I need the case that closes three jaws on a rivet's stem and pulls it until it snaps, at up to 7.5 kN. Distances run back from its front face.

The jaws are 12 mm long. Their backs form a cone of 10° half-angle, 6 mm across at the tip and 8.8 mm at the widest; fully shut, the tips stand 4 mm ahead of your front face. On the thickest stem they sit 4.7 mm further back. A 6.4 mm nosepiece tail enters from the front to spread them. Behind them slides a 10.5 mm pusher.

The pull rod's M12 × 1 end, 14 mm long, starts at 18 mm; its 13.44 mm shoulder must seat on your rear end. The case slides in a 16.6 mm bore. A 12 mm ring wrench has to tighten it to 6 Nm from the front. It's greased, but the cone still wears. 20,000 a year.

The jaws wedge outward much harder than they pull. With friction of 0.1, 7.5 kN at 10° becomes 7,500 / tan 15.7° = 27 kN of spreading force. That calls for a hard cone and a thick wall: 42CrMo4, turned, hardened and ground in the cone.

The outside is 16 mm, which slides freely in the 16.6 mm bore. The cone opens from a 7.4 mm mouth, which clears the nosepiece's tail by 0.5 mm a side, to 11 mm, which clears the pusher by 0.25 mm. On the thickest stem the hoop stress averages about 175 MPa.

The wrench's hexagon is milled on the front for only 2.5 mm, because its flats cut the wall to 2.3 mm at the mouth. The rear is tapped 15.5 mm deep, 1.5 mm more than the rod's end, so the rod meets its shoulder before the thread runs out.

CAD program (CadQuery, mm):

```python
"""Jaw case. Its cone closes the jaws, and lets them go only when greased. The wrench tightens it against the rod's shoulder."""

from math import cos, radians, tan
import cadquery as cq

PITCH = 1
CASE_THREAD = 12
NOSE_AF = 12
CONE = 10
CASE_D, CASE_L, CASE_MOUTH_D, CASE_TAPPED = 16, 32, 7.4, 15.5
CASE_HEX = 2.5  # the length of a hexagon for the wrench, which reaches it once the piece with the 16.6 mm bore is off


def cone(d0, d1):
    """The length of the jaws' cone between two diameters."""
    return (d1 - d0) / 2 / tan(radians(CONE))


CASE_BORE = CASE_THREAD - PITCH

case = (
    cq.Workplane("XZ")
    .polyline([(CASE_MOUTH_D / 2, 0), (CASE_D / 2, 0), (CASE_D / 2, CASE_L),
               (CASE_THREAD / 2, CASE_L), (CASE_THREAD / 2, CASE_L - CASE_TAPPED), (CASE_BORE / 2, CASE_L - CASE_TAPPED),
               (CASE_BORE / 2, cone(CASE_MOUTH_D, CASE_BORE))])
    .close()
    .revolve(360, (0, 0, 0), (0, 1, 0))
)
around_hex = (
    cq.Workplane("XY")
    .circle(CASE_D)
    .polygon(6, NOSE_AF / cos(radians(30)))
    .extrude(CASE_HEX)
)

result = case.cut(around_hex)
```
